A robot's bumper slides on two steel pins, 12 mm in diameter and 550 apart. Each pin needs a guide that works dry, in mist and grit. The bumper moves in by 30 mm, and either end must be able to go in alone.

Datum: the pin's axis, at the rear face of a steel hanger 50 wide. The hanger has a 21 mm hole for the bumper's spring, which is 17 outside, 13.8 inside, and presses on the guide's front face with 26 to 59 N. It also has 5.5 mm screw holes 18 either side. A collar on the pin, 30 across, comes to rest against the guide's rear, 40 mm behind the hanger. On top, 16 above the axis, sits a switch bracket with 4.5 mm holes 14 to one side, 12 and 30 mm back; its foot ends 22 to that side and begins 4 mm back. The switch may pull it up with 40 N, right above the axis and 74 mm back. A lead passes below, so stay within 18 mm of the axis. 480 a year.

When one end goes in alone, the bumper turns by 30 in 550, about 3 degrees. A long round bore would jam on the pin. So the guide is a slot: 12.5 mm high all through, which keeps the bumper level, but wider sideways.

At the front it is 14 wide for only 6 mm. This short throat does the guiding and leaves the spring a face to sit on. Behind it the slot opens to 18, wider than the spring, and gives the tilted pin 3 mm each side; over that length it needs about 2.

Acetal runs dry on steel and doesn't swell much in the wet. The block is sawn from flat bar to 50 x 40 x 32, and the slot is milled from behind, wide part first. Two M5 threads, 14 deep, take the hanger's screws. Two M4, 10 deep, hold the bracket. The switch pries it up about the foot's front corner, so the rear screw takes nearly all: 40 x 70 / 26, about 110 N. Over 8 mm of thread, half of it acetal, that is 110 / (π x 4 x 8 / 2), about 2 N/mm². Acetal shears at about 50, so they need no inserts.

The model, in build123d:

```python
"""Guide block."""

from build123d import *

GUIDE_BORE = 12.5
GUIDE_THROAT, GUIDE_RELIEF = (14, 6), 18  # the guides are slots, narrow only at a short throat, so that one end of the bumper goes right in alone (3 degrees)
BLOCK = (50, 40, 32)
BLOCK_SCREW_X = 18
SWITCH_FOOT_SCREWS = ((14, 12), (14, 30))
HIGH = (Align.CENTER, Align.CENTER, Align.MAX)
SIDES = (-1, 1)
X, Y, Z = Vector(1, 0, 0), Vector(0, 1, 0), Vector(0, 0, 1)


def at(point, z_dir=Z, x_dir=None):
    """A place whose z axis points along z_dir."""
    return Location(Plane(origin=point, z_dir=z_dir, x_dir=x_dir or (Y if abs(Vector(z_dir).X) > 0.9 else X)))


def drill(d, depth, *places):
    """Holes in the part being built, each going down from its place."""
    with Locations(*places):
        Cylinder(d / 2, depth, align=HIGH, mode=Mode.SUBTRACT)


def tap(d, pitch, depth, *places):
    """Blind tapped holes: the thread at its major diameter, and the tap drill with its point beyond it."""
    core, deep = round(d - pitch, 1) / 2, depth + 2 * pitch
    drill(d, depth, *places)
    drill(2 * core, deep, *places)
    with Locations(*[place * Pos(0, 0, -deep) for place in places]):
        Cone(0, core, 0.364 * core, align=HIGH, mode=Mode.SUBTRACT)


with BuildPart() as part:
    Box(*BLOCK, align=(Align.CENTER, Align.MIN, Align.CENTER))
    for width, start in ((GUIDE_THROAT[0], 0), (GUIDE_RELIEF, GUIDE_THROAT[1])):
        with BuildSketch(Plane.XZ.offset(-start)):
            SlotOverall(width, GUIDE_BORE)
        extrude(amount=start - BLOCK[1], mode=Mode.SUBTRACT)
    tap(5, 0.8, 14, *[at((s * BLOCK_SCREW_X, 0, 0), -Y) for s in SIDES])
    tap(4, 0.7, 10, *[Pos(x, y, BLOCK[2] / 2) for x, y in SWITCH_FOOT_SCREWS])

result = part.part
```
